The lowest number drum of a pipette's volume counter; one turn is 10 µL. Datum: the frame floor that it stands on, z upward.

- Adjusting screw, 8 mm, through the middle. It slides up and down and must turn the drum by its keyway, 1.5 mm wide with the floor 2.95 mm from the axis.
- Frame: 15 mm bore above the floor. In the floor, a 12.3 mm ring groove from z 0 to −2, then a 10 mm bearing to −3.
- Rubber ring in the groove, 9.5 × 1.5 mm. It must brake the drum and so hold the setting.
- Carry pinion: 8 teeth, module 0.6, axis 8.4 mm away, z 3.1 to 6.5. Four of its teeth start only at z 4.3. Once a turn it must move a quarter turn, and stay locked otherwise.
- Next drum rests at z 5.4.
- Readable to 0.2 µL.
- 50,000 a year.

Acetal slides well against its neighbours and moulds small teeth cleanly, so one moulding does every job here but show the numerals.

Below the floor line, a 9.8 mm journal leaves the rubber ring 1.25 mm for its 1.5 mm cord, a squeeze of 17% before stretch. A key 1.4 mm wide and 6.5 mm long passes that drag to the screw. Its upper end is pointed to find the keyway.

The number band is 14.6 mm across and 3 mm high. Ten tall ticks mark the digits, and fifty short ones make 10 / 50 = 0.2 µL each. But ten equal ticks can't tell a 3 from a 7, so the numerals 0 to 9 are laser-marked on the band after moulding, 1.6 mm high from z 1.2 to 2.8, each beside its tall tick and above the short ones. Plain white acetal takes only a faint mark, so the drum is moulded in a white laser-marking grade, which darkens under the beam. A mandrel with a keyway turns it there, so that each numeral meets its own tick. With the window opposite the pinion, 0 stands at the tick on −X and the count rises clockwise seen from above, so that the carry falls between 9 and 0.

Above the band, two gear teeth 18° apart turn the pinion by two of its eight teeth. The rest of the turn, a plain rim of 6.4 mm radius runs between two of the pinion's long teeth and locks it. The carry teeth end flush with that rim, so they can't butt a long tooth. The rim stops at z 4, under the short teeth.

The part in CadQuery (millimetres):

```python
"""Units drum."""

from math import acos, cos, pi, radians, sin, tan
import cadquery as cq

KEY_W = 1.5
KEY_R = 2.95
KEY_L = 6.5
MODULE = 0.6
DRUM_TEETH = 20
BACKLASH = 0.06
DRUM_D, DRUM_BORE, BAND, LAYER, LOCK_R = 14.6, 8.2, 3, 1.2, 6.4
JOURNAL_D = 9.8
DIGIT = 36
FRAME_FLOOR = 3


def tooth(count, tip):
    """One involute tooth along +X, out to the radius tip."""
    pitch = MODULE * count / 2
    base, root = pitch * cos(radians(20)), pitch - 1.25 * MODULE
    involute = lambda r: tan(acos(min(base / r, 1))) - acos(min(base / r, 1))
    half = lambda r: (pi * MODULE / 2 - BACKLASH) / (2 * pitch) + involute(pitch) - involute(r)
    flank = [(r * cos(half(r)), r * sin(half(r))) for r in (root - 0.2, base, (base + tip) / 2, tip)]
    other = [(x, -y) for x, y in flank]
    return (
        cq.Workplane("XY")
        .moveTo(*other[0])
        .lineTo(*flank[0])
        .lineTo(*flank[1])
        .threePointArc(flank[2], flank[3])
        .threePointArc((tip, 0), other[3])
        .threePointArc(other[2], other[1])
        .close()
    )


root = MODULE * (DRUM_TEETH / 2 - 1.25)
rim, journal = BAND, FRAME_FLOOR - 0.2

# the friction ring grips this journal all round and holds the setting
part = (
    cq.Workplane("XZ")
    .polyline([
        (DRUM_BORE / 2, -journal),
        (JOURNAL_D / 2 - 0.15, -journal),
        (JOURNAL_D / 2, 0.3 - journal),
        (JOURNAL_D / 2, 0),
        (DRUM_D / 2, 0),
        (DRUM_D / 2, rim),
        (root, rim),
        (root, rim + 2 * LAYER),
        (DRUM_BORE / 2, rim + 2 * LAYER),
    ])
    .close()
    .revolve(360, (0, 0, 0), (0, 1, 0))
)

notch = (
    cq.Workplane("XY", origin=(0, 0, rim))
    .polyline([(0, 0)] + [(DRUM_D * cos(radians(a * DIGIT / 4)), DRUM_D * sin(radians(a * DIGIT / 4))) for a in (1, 3)])
    .close()
    .extrude(LAYER - 0.2)
)
lock = (
    cq.Workplane("XY", origin=(0, 0, rim))
    .circle(LOCK_R)
    .circle(DRUM_BORE / 2)
    .extrude(LAYER - 0.2)
    .cut(notch)
)
part = part.union(lock)

one = tooth(DRUM_TEETH, LOCK_R).extrude(2 * LAYER - 0.2).translate((0, 0, rim))
for a in (1, 3):
    part = part.union(one.rotate((0, 0, 0), (0, 0, 1), a * DIGIT / 4))

# a tick for each digit; its numeral is laser-marked after moulding: 0 at -X, rising clockwise seen from above
part = part.cut(
    cq.Workplane("XY")
    .polarArray(DRUM_D / 2, 0, 360, 10)
    .box(0.4, 0.4, 1.8, centered=(True, True, False))
)
# a tick for each 0.2 uL
part = part.cut(
    cq.Workplane("XY")
    .polarArray(DRUM_D / 2, 0, 360, 50)
    .box(0.4, 0.3, 1, centered=(True, True, False))
)

half, top = KEY_W / 2 - 0.05, KEY_L - journal  # the key is pointed, to find its keyway
key = (
    cq.Workplane("XZ", origin=(0, KEY_R + 0.1, 0))
    .polyline([(-half, -journal), (half, -journal), (half, top - 0.8), (0.2, top), (-0.2, top), (-half, top - 0.8)])
    .close()
    .extrude(-1.3)
)

result = part.union(key)
```
